Design the weather cover for the top of a delivery drone that works in sun, salt air and showers; 100 are needed a year. Its foot rests on a 5.5 mm wide foam seal along an octagon with corners at (±56, ±166) and (±117, ±91) from the craft's centre, and M3 posts meet it from inside at (±80, -16) and (±77, 40), 31.3 above the foot. A satellite receiver 46 across, wrapped in 3 mm foam tape between heights 58 and 64, must look out at the centre, deck screws at (±22, ±41) reach height 36, and the tips of the two rear rotors pass 170 from the centre on the diagonals, about 15 above the foot.

A large thin shell at 100 a year suits vacuum forming: one raised tool and no matched mould. ASA stands sunlight. A 2 mm sheet leaves about 1.7 mm in the flats.

Forming asks for leaning walls and soft corners. The shoulders lean at least 30 degrees from upright, and their corners grow from 6 mm at the foot to 24 mm at the top. That lean also draws the cover away from the rotor tips.

The shoulders end in a flat 33 mm above the foot, so the four posts meet it squarely. There I drill 3.4 mm holes, each with a shallow 7 mm spot face for its screw head. An egg-shaped dome rises between them to 65 mm, over the deck and its screws.

The top opening is 50 mm. The taped receiver measures 52 mm, so the foam is squeezed by 1 mm all round and seals the gap.

The part in CadQuery (millimetres):

```python
"""Canopy."""

import cadquery as cq

CLEAR = {2: 2.4, 3: 3.4, 4: 4.5, 5: 5.5}


def pair(x, y):
    return [(x, y), (-x, y)]


CANOPY_WALL = 1.7
SPOT_FACE = 0.3
SHOULDER_H = 33
SHOULDER_ROWS = [(0, 56, -166, 117, -91, 91, 56, 166, 6), (8, 53, -160, 112, -85, 84, 53, 160, 10),
                 (17, 48, -145, 106, -70, 72, 48, 148, 16), (26, 41, -119, 100, -52, 58, 41, 130, 22),
                 (31, 36, -99, 95, -39, 50, 36, 116, 24), (SHOULDER_H, 32, -85, 90, -30, 45, 33, 106, 24)]
DOME_ROWS = [(-160, 30, 4), (-143, 48, 21), (-115, 63, 37), (-80, 72, 51), (-40, 76, 61), (0, 77, 65),
             (40, 74, 61), (80, 65, 50), (112, 54, 37), (138, 42, 21), (156, 26, 5)]  # y, half width, height
CANOPY_POSTS = pair(80, -16) + pair(77, 40)
RECEIVER_OPENING = 50


def both_sides(half):
    return half + [(-x, y) for x, y in reversed(half)]


def outline(z, corners, radius):
    """A polygon with rounded corners, at height z."""
    wire = cq.Wire.makePolygon([cq.Vector(x, y, z) for x, y in corners], close=True)
    return wire.fillet2D(radius, wire.Vertices())


def through(places, diameter, z=(-1, 10)):
    return (cq.Workplane("XY", origin=(0, 0, z[0]))
            .pushPoints(places).circle(diameter / 2).extrude(z[1] - z[0]))


def canopy_body(wall=0):
    """Faceted shoulders under an egg-shaped dome; with a wall, the room inside."""
    inset = 0.35 * wall
    shoulders = cq.Solid.makeLoft([
        outline(z - wall, both_sides([(front - inset / 2, nose + inset), (side - inset, a + inset / 2),
                                      (side - inset, b - inset / 2), (rear - inset / 2, tail - inset)]), r - inset)
        for z, front, nose, side, a, b, rear, tail, r in SHOULDER_ROWS])
    dome = cq.Solid.makeLoft([
        cq.Workplane("XZ", origin=(0, y * (1 - 0.6 * wall / 160), -3))
        .ellipse(half - 0.9 * wall, high + 3 - 0.85 * wall).val()
        for y, half, high in DOME_ROWS])
    above = cq.Workplane("XY", origin=(0, 0, 1)).box(400, 400, 100, centered=(True, True, False))
    return cq.Workplane(obj=shoulders).union(cq.Workplane(obj=dome).intersect(above))


result = (
    canopy_body()
    .cut(canopy_body(CANOPY_WALL))
    .cut(through([(0, 0)], RECEIVER_OPENING, (SHOULDER_H, 80)))
    .cut(through(CANOPY_POSTS, CLEAR[3], (SHOULDER_H - 5, SHOULDER_H + 1)))
    .cut(through(CANOPY_POSTS, 7, (SHOULDER_H - SPOT_FACE, SHOULDER_H + 1)))
)
```
